Inside a conveyor drum motor, an internal gear takes the last reduction stage's torque and turns the drum. Datum: the shoulder of its seat in the drum's end flange.

- Seat: 104 mm bore, 20 mm deep. A 5 mm pin stands 2 mm into the bore, centred 16 mm from the shoulder, and must be found blind while the gear is pressed in.
- Mating pinion: 17 teeth, module 1.25, 20° pressure angle, profile shift +0.8, 25.5 mm over the tips. Its axis lies 32.5 mm off the drum's, and its teeth reach from 0.5 to 21.5 mm from the shoulder.
- A fixed housing begins 22 mm from the shoulder.
- Torque: 60 N m all day and 164 N m at the motor's peak, in either direction, at 114 rpm.
- Splashed with gear oil.
- Quantity: 600 a year.

The centre distance fixes the tooth count: 2 x 32.5 / 1.25 + 17 = 69. The shift of 0.8 matches the pinion's. At the peak the teeth carry 164 / 0.0431 = 3.8 kN over 19.5 mm of shared width.

42CrMo4 is turned, broached and nitrided. The teeth run right through, so the broach can pass. Nitriding needs no quench, which helps a thin ring stay round: there are over 6 mm behind the tooth gaps and 4 mm under the pin slot, which lies over a gap.

The outside is 104.09 mm for the press fit, but the first 5 mm are only 103.7 mm. This pilot meets the pin after about 1.5 mm, while the ring still turns freely. The fitter turns it until the slot, 5.5 mm wide and 2.3 mm deep, drops over the pin, and only then presses. The slot runs the full 20 mm width.

The model, in build123d:

```python
"""Ring gear."""

from math import acos, cos, degrees, pi, radians, sin, tan
from build123d import *

TIGHT_LARGE = 0.09
MODULE_2 = 1.25
RING_TEETH = 69
SHIFT_2 = 0.8
BACKLASH = 0.06
RING_D = 104
RING_BORE = 85.8
RING_W = 20
PILOT_D, PILOT_L = RING_D - 0.3, 5  # the ring gear turns freely until its slot has found the pin
PIN_SLOT = (5.5, 2.3)
UP = (Align.CENTER, Align.CENTER, Align.MIN)


def polar(r, angle):
    return r * cos(radians(angle)), r * sin(radians(angle))


def half_section(*corners):
    """Sketch to revolve about Z. A corner is (diameter, z), or (diameter, z, chamfer or fillet, size)."""
    with BuildSketch(Plane.XZ) as outline:
        Polygon(*[(d / 2, z) for d, z, *_ in corners], align=None)
        for d, z, blend, size in (corner for corner in corners if len(corner) == 4):
            blend(outline.vertices().sort_by_distance((d / 2, z, 0))[0], size)
    return outline.sketch


def gear_outline(module, teeth, shift=0, tip_d=None, root_d=None, backlash=BACKLASH):
    """Involute teeth of 20 degrees, the first one on +X."""
    base = module * teeth / 2 * cos(radians(20))
    tip = (tip_d or module * (teeth + 2 + 2 * shift)) / 2
    root = (root_d or module * (teeth - 2.5 + 2 * shift)) / 2
    half = (pi / 2 + 2 * shift * tan(radians(20)) - backlash / module) / teeth + tan(radians(20)) - radians(20)
    start = max(base, root)
    radii = [start + (tip - start) * (k / 4) ** 1.5 for k in range(5)]
    flank = [(r, degrees(half - tan(acos(base / r)) + acos(base / r))) for r in radii]
    foot, land, pitch = flank[0][1], flank[-1][1], 360 / teeth
    with BuildLine() as tooth:
        for side in (-1, 1):
            Spline(*[polar(r, side * angle) for r, angle in flank])
            if root < base:
                Line(polar(root, side * foot), polar(base, side * foot))
        CenterArc((0, 0), tip, -land, 2 * land)
        CenterArc((0, 0), root, foot, pitch - 2 * foot)
    return Face(Wire([edge.rotate(Axis.Z, k * pitch) for k in range(teeth) for edge in tooth.edges()]))


def ring_gear_gaps():
    return gear_outline(MODULE_2, RING_TEETH, SHIFT_2, MODULE_2 * (RING_TEETH + 2.5 + 2 * SHIFT_2), RING_BORE, -BACKLASH)


outside = RING_D + TIGHT_LARGE
with BuildPart() as ring:
    revolve(half_section(
        (0, 0), (PILOT_D, 0, chamfer, 0.8), (PILOT_D, PILOT_L), (outside, PILOT_L + 1),
        (outside, RING_W, chamfer, 0.8), (0, RING_W)), Axis.Z)
    extrude(ring_gear_gaps(), RING_W, dir=(0, 0, 1), mode=Mode.SUBTRACT)
    with Locations((RING_D / 2, 0)):
        Box(2 * PIN_SLOT[1], PIN_SLOT[0], RING_W, align=UP, mode=Mode.SUBTRACT)

result = ring.part
```
